Seals the rear cover of a robot's elbow housing against dust and water, to IP67.

- Datum: forearm axis; y left, z up, seen on the housing's flat rear face.
- The face's outer edge runs from y = -106 to 141 and z = -267 to 153, with 24 mm corners.
- Its opening runs from y = -94 to 129 and z = -238 to 128, also with 24 mm corners.
- Four M6 screws hold a cast cover, at y = -42 and 77, z = -251 and 140.
- The cover's rim follows the housing's outer edge and is 5 mm wide, 8 mm at the bottom; round each screw it widens to a boss 28 mm across.
- Round each screw a steel spacer, 12 mm across and 2 mm thick, sets the gap between cover and housing.
- The cover comes off for service and goes back on the same seal.
- 200 a year.

The gap is 2 mm, and both faces are milled flat. Closed-cell foam seals such a gap with little force, which matters because four screws must press the whole rim. I cut it from 3 mm sheet, so the spacers stop it at a third of squeeze; it can't be crushed by overtightening and can be used again.

The outline is 245 by 417 mm, 1 to 2 mm inside the housing's edge, so that no foam shows. The opening matches the housing's. That leaves 11 mm of width along the sides and 24 to 27 mm at top and bottom, where the screws are. The cover's rim is narrower: it presses only the outer 4.5 mm of the foam, 7 mm at the bottom, and the full width only at the screws. That is still wider than the foam is thick.

Four 12 mm holes fit round the spacers, with at least 6 mm of foam on each side. The seal therefore runs unbroken both inside and outside every screw.

A laser cuts it straight from the drawing; 200 a year wouldn't repay a cutting die.

The model, in FreeCAD:

```python
"""Rear cover gasket. x runs forward from the elbow axis, so the housing's rear face lies at x = -130."""

import FreeCAD as App
import Part
from FreeCAD import Vector


def grid(us, vs):
    return [(u, v) for u in us for v in vs]


def oblong(u0, u1, v0, v1, r):
    box = Part.makeBox(FOAM, u1 - u0, v1 - v0, Vector(HOUSING_BACK - FOAM, u0, v0))
    corners = [e for e in box.Edges if e.BoundBox.XLength > FOAM / 2]
    return box.makeFillet(r, corners)


HOUSING_BACK = -130
HOUSING_MOUTH = (-94, 129, -238, 128, 24)
HOUSING_COVER_SCREWS = grid((-42, 77), (-251, 140))
FOAM = 3


def bores(d, spots):
    return [Part.makeCylinder(d / 2, FOAM, Vector(HOUSING_BACK - FOAM, u, v), Vector(1, 0, 0)) for u, v in spots]


SPACER_D = 12
REAR_COVER_GASKET = (-105, 140, -265, 152, 24)

result = oblong(*REAR_COVER_GASKET).cut([*bores(SPACER_D, HOUSING_COVER_SCREWS), oblong(*HOUSING_MOUTH)])
Part.show(result)
```
